A battery must stand safely inside a buoy's hull, where a little water may collect on the floor. Datum: the pack's centre line; mm.

- Pack: eight round cells in two rows of four, 37.5 × 74.5 × 68 high, corner radius 9.5, 390 g, standing upright. Its 5.3 mm lead leaves the side 27.5 above the pack's bottom.
- Hull: two bosses with M4 threads, 55 to each side of the centre along the pack's length, tops 14 above the floor.
- A metal strap holds the pack down. Its feet, 20 wide and 1.5 thick, share the M4 × 10 screws, and its legs stand 42 to each side of the centre.
- The buoy rolls ±20° and may lie on its side.
- Seepage must not reach the cells.
- 12 a year.

Since the strap holds the pack down, this part only has to locate it and keep water away. I make it a closed cup, printed in ASA on its base. Nothing pierces the floor under the cells; both screw holes lie outside, in the ears.

The inside is 38.7 × 75.7 mm, which leaves 0.6 mm round the pack, with a small chamfer to lead it in. The walls are 2.4 mm. That puts the cup's ends 40.25 mm from the centre, and the strap's legs pass them with 1.75 mm to spare.

The cup is 26 mm high with a 3 mm base, so it holds the lowest 23 mm of the cells. On its side the pack weighs about 4 N, which the walls barely notice. The lead leaves just above the rim and needs no notch.

The ears are 20 mm wide, like the strap's feet, and each screw clamps foot and ear together onto its boss.

CAD program (OpenSCAD, mm):

```openscad
// Cradle. A closed cup that holds the battery clear of any water on the hull's floor.

$fn = 96;

CLEAR_4 = 4.5;
LEAD_IN = 0.6;
CELL_D = 19;
CELLS = [2, 4];
CRADLE_WALL = 2.4;
CRADLE_PLAY = 0.6;
CRADLE_EAR_Y = 55;
CRADLE_H = 26;
CRADLE_BASE = 3;
BAND_W = 20;
PACK_W = CELLS[0] * CELL_D;
PACK_L = CELLS[1] * CELL_D;

width = PACK_W - 0.5 + 2 * CRADLE_PLAY;
length = PACK_L - 1.5 + 2 * CRADLE_PLAY;
corner = CELL_D / 2 + CRADLE_PLAY;
eps = 0.01;

// A box with round corners, whose sides lean out by flare over its height.
module rounded_box(w, l, r, h, flare = 0) {
    hull()
        for (x = [-1, 1], y = [-1, 1])
            translate([x * (w / 2 - r), y * (l / 2 - r), 0])
                cylinder(h = h, r1 = r, r2 = r + flare);
}

module ears() {
    hull()
        for (y = [-1, 1])
            translate([0, y * (CRADLE_EAR_Y - 2), 0])
                cylinder(h = CRADLE_BASE, d = BAND_W);
}

difference() {
    union() {
        rounded_box(width + 2 * CRADLE_WALL, length + 2 * CRADLE_WALL, corner + CRADLE_WALL, CRADLE_H);
        ears();
    }
    translate([0, 0, CRADLE_BASE])
        rounded_box(width, length, corner, CRADLE_H);
    translate([0, 0, CRADLE_H - LEAD_IN])
        rounded_box(width, length, corner, LEAD_IN + eps, flare = LEAD_IN + eps);
    for (y = [-1, 1])
        translate([0, y * CRADLE_EAR_Y, -eps])
            cylinder(h = CRADLE_BASE + 2 * eps, d = CLEAR_4);
}
```
